This is the base member of a floor-standing transformer cabinet. One runs front to back under each side, 120 a year.

Measure from the cabinet's middle and the floor. Two M12 floor anchors hold each foot, 217 mm out and 270 mm to front and rear. The top face, 80 mm up, carries:
- two angle uprights with 40 mm legs, their corners 252 mm out, 130 mm forward and 285 mm back;
- the two legs of the stack's bed plate, 45 mm forward and 275 mm back, ending 244 mm out.

A floor screen 416 mm wide fits up against the underside of that top. Its air slots end 178 mm out and must stay open.

There is room to 252 mm outward and 303 mm to front and rear. Allow 415 kg for the machine, half on each foot. When it is craned, the uprights pull up while the stack still presses down. The room is dry.

The foot has to bear on the floor, take anchors and offer a level top for the frame. A channel lying on its side does all three: lower flange, upright back, upper flange. It is laser cut and bent from 5 mm S235, which welds readily and needs no tooling at 120 a year.

The bend rounds the top's outer edge to a radius of 10 mm, so the top is level only to 242 mm out. The outer leg of each upright, 247 to 252 mm out, hangs over the curve, with a gap of 1.3 mm at its inner face and 10 mm at its outer. So once the uprights stand on the foot in the welding jig, that wedge is filled with MIG weld from outside, along all 40 mm of the leg, and ground flush with the back, as there is no room beyond 252 mm. The weld belongs to the frame, and the foot itself keeps a plain rounded edge. Built up beforehand at the uprights' places, 130 mm forward and 285 mm back, the piece would no longer serve both sides.

The channel is 80 mm high, 57 mm wide and 598 mm long. Its upper flange reaches in to 195 mm from the middle. That laps the screen by 13 mm and stays 17 mm clear of the slots.

The open side faces inward, so the anchor nuts can be reached. The 14 mm holes lie 35 mm from the back, which leaves 30 mm from the anchor's axis to the inner face of the back, enough for a socket.

In the lift, half of 415 kg is 2,036 N. Even if all of it hung midway between the uprights, 375 mm apart, the moment would be 2,036 × 375/4 = 191 N m. On a section modulus of about 22 cm³ that is under 10 MPa.

The upper flange works harder, as the bed plate's legs press on it and not on the back. Each leg brings up to 1,018 N, at worst on the flange's edge, 52 mm from the inner face of the back: 53 N m. The rear leg is the worse off, as the foot ends 24 mm behind it. Spread at 45°, the load bends 52 mm of flange before that leg and only these 24 mm behind it, 76 mm in all, with a modulus of 76 × 5²/6 = 317 mm³. The stress is 167 MPa, about 70% of the yield point of S235, so the sheet must not be made thinner on the strength of the first sum.

CAD program (build123d, mm):

```python
"""Foot. A channel along y, its back on x = 0 and the floor on z = 0.
Drawn for the right side, where x = 0 lies 252 mm out from the cabinet's middle; the left foot is the same piece turned half round.
The weld that fills the wedges between its rounded top edge and the uprights is made in the frame, and isn't drawn here."""

from build123d import *

PLATE = 5  # the sheet's thickness
FOOT_W, FOOT_H, FOOT_L = 57, 80, 598
ANCHOR_D, ANCHOR_IN, ANCHOR_PITCH = 14, 35, 540  # for M12 floor anchors


def pair(pitch):
    return [-pitch / 2, pitch / 2]


def outline(plane, points):
    """A closed outline; a third number rounds that corner."""
    if sum(a[0] * b[1] - a[1] * b[0] for a, b in zip(points, points[1:] + points[:1])) < 0:
        points = points[::-1]
    with BuildSketch(plane) as sketch:
        Polygon(*[p[:2] for p in points], align=None)
        for p in points:
            if len(p) > 2 and p[2]:
                fillet(sketch.vertices().sort_by_distance((p[0], p[1], 0))[0], p[2])
    return sketch.sketch


def bent(plane, path, t, r=None):
    """The section of sheet of thickness t that lies left of the path, with inner radius r."""
    r, near = r or t, [Vector(p) for p in path]
    lefts = [(b - a).normalized().rotate(Axis.Z, 90) for a, b in zip(near, near[1:])]
    one, other = [], []
    for p, a, b in zip(near, lefts[:1] + lefts, lefts + lefts[-1:]):
        far, turn = p + (a + b) * (t / (1 + a.dot(b))), a.cross(b).Z
        radii = (0, 0) if abs(turn) < 1e-6 else (r + t, r) if turn > 0 else (r, r + t)
        one.append((p.X, p.Y, radii[0]))
        other.append((far.X, far.Y, radii[1]))
    return outline(plane, one + other[::-1])


def holes(plane, places, d):
    with BuildSketch(plane) as sketch:
        with Locations(*places):
            Circle(d / 2)
    return sketch.sketch


with BuildPart() as foot:
    extrude(bent(Plane.XZ, [(-FOOT_W, 0), (0, 0), (0, FOOT_H), (-FOOT_W, FOOT_H)], PLATE), FOOT_L / 2, both=True)
    extrude(holes(Plane.XY, [(-ANCHOR_IN, y) for y in pair(ANCHOR_PITCH)], ANCHOR_D), PLATE, mode=Mode.SUBTRACT)

result = foot.part
```
